Each of the two lifting legs of a 5.0 t generator set is a steel channel, 180 mm wide, that opens toward the inside of the canopy, and this part closes it to a box; 400 are needed a year. Heights are from the deck and depths from the canopy's outer face: the channel's 4 mm back lies at a depth of 5 to 9 mm and in both legs has a 116 mm hole at 1,140 mm, its 4 mm edges end at a depth of 48 mm, its foot plate's top is at 12 mm, an 8 mm gusset stands out through the middle up to 119 mm, two 10 mm cheeks stand out 67.5 mm either side of the middle from 1,605 mm to above the leg, and between them the lifting eye's underside crosses at 1,808 mm. In one leg a stop button's contacts, 43 mm across, pass through at 1,140 mm; at twice the set's weight the leg is pulled with 49 kN along a line 100 to 121 mm deep.

The pull runs inboard of the leg, so it bends the leg as well as stretching it, and this plate lies on the side that is stretched most. I estimate 270 MPa in the finished box, beside the window, where the channel's back is cut too: 49 MPa from the pull on the 1,008 mm² left there, and 222 MPa from its lever of 80 mm. This is to be tested by a proof lift, and I therefore use S355, 4 mm thick like the channel's edges.

It is a flat laser-cut plate, 180 mm wide, so its long edges meet the channel's and can be welded from outside. It reaches from the foot plate to 1,803 mm, 5 mm short of the eye.

Gusset and cheeks are already in the channel when the plate goes on. Their slots are open at the plate's ends, because the gusset stands on the foot and the cheeks rise past the top. Each slot is 2 mm wider than its plate, 12 mm for the cheeks and 10 mm for the gusset. With only 0.3 mm to spare the cover might not go on: rolled 10 mm plate can be thicker than that allows, and all three plates are already welded in place. A weld still closes 1 mm on each side. The gusset's slot ends at 121 mm, 2 mm past the gusset; if it ran to 132 mm, it would leave a 13 mm opening that the weld does not close.

A 70 mm window clears the contacts by 13 mm and leaves 110 × 4 = 440 mm² beside it; both legs get it, as one part.

CAD program (CadQuery, mm):

```python
"""Portal cover. Closes the upright to a box; the gusset and the cheeks are welded into its slots."""

import cadquery as cq

DECK = 400  # top of the skid, foot of the canopy
POST_H = 1865
STOP_Z = 1540
RIB_T = 8
UPRIGHT_W = 180
UPRIGHT_DEPTH = 48
UPRIGHT_T = 4
GUSSET_TOP, STOP_WINDOW = 119, 70  # where the gusset's sloping edge meets the cover; the way to the stop button's contacts
PORTAL_FOOT = (220, 125, 12)
EYE_W = 125
WELD_GAP = 1  # on each side of a plate in its slot
CHEEK_T = 10
CHEEK_H = 260
COVER_TOP = POST_H - 62


def slots(places, w, h, radius):
    """Cutters through the cover's thickness, with rounded corners."""
    return (
        cq.Workplane("XZ", origin=(0, UPRIGHT_DEPTH + UPRIGHT_T, 0))
        .pushPoints(places)
        .rect(w, h)
        .extrude(UPRIGHT_T)
        .edges("|Y")
        .fillet(radius)
    )


low = PORTAL_FOOT[2]
cheek_x = (EYE_W + CHEEK_T) / 2

cover = (
    cq.Workplane("XY", origin=(0, UPRIGHT_DEPTH, low))
    .box(UPRIGHT_W, UPRIGHT_T, COVER_TOP - low, centered=(True, False, False))
    .cut(slots([(-cheek_x, POST_H), (cheek_x, POST_H)], CHEEK_T + 2 * WELD_GAP, 2 * (CHEEK_H + 2), 2))
    .cut(slots([(0, low)], RIB_T + 2 * WELD_GAP, 2 * (GUSSET_TOP + 2 - low), 2))
)

window = (
    cq.Workplane("XZ", origin=(0, UPRIGHT_DEPTH + UPRIGHT_T, STOP_Z - DECK))
    .circle(STOP_WINDOW / 2)
    .extrude(UPRIGHT_T)
)

result = cover.cut(window)
```
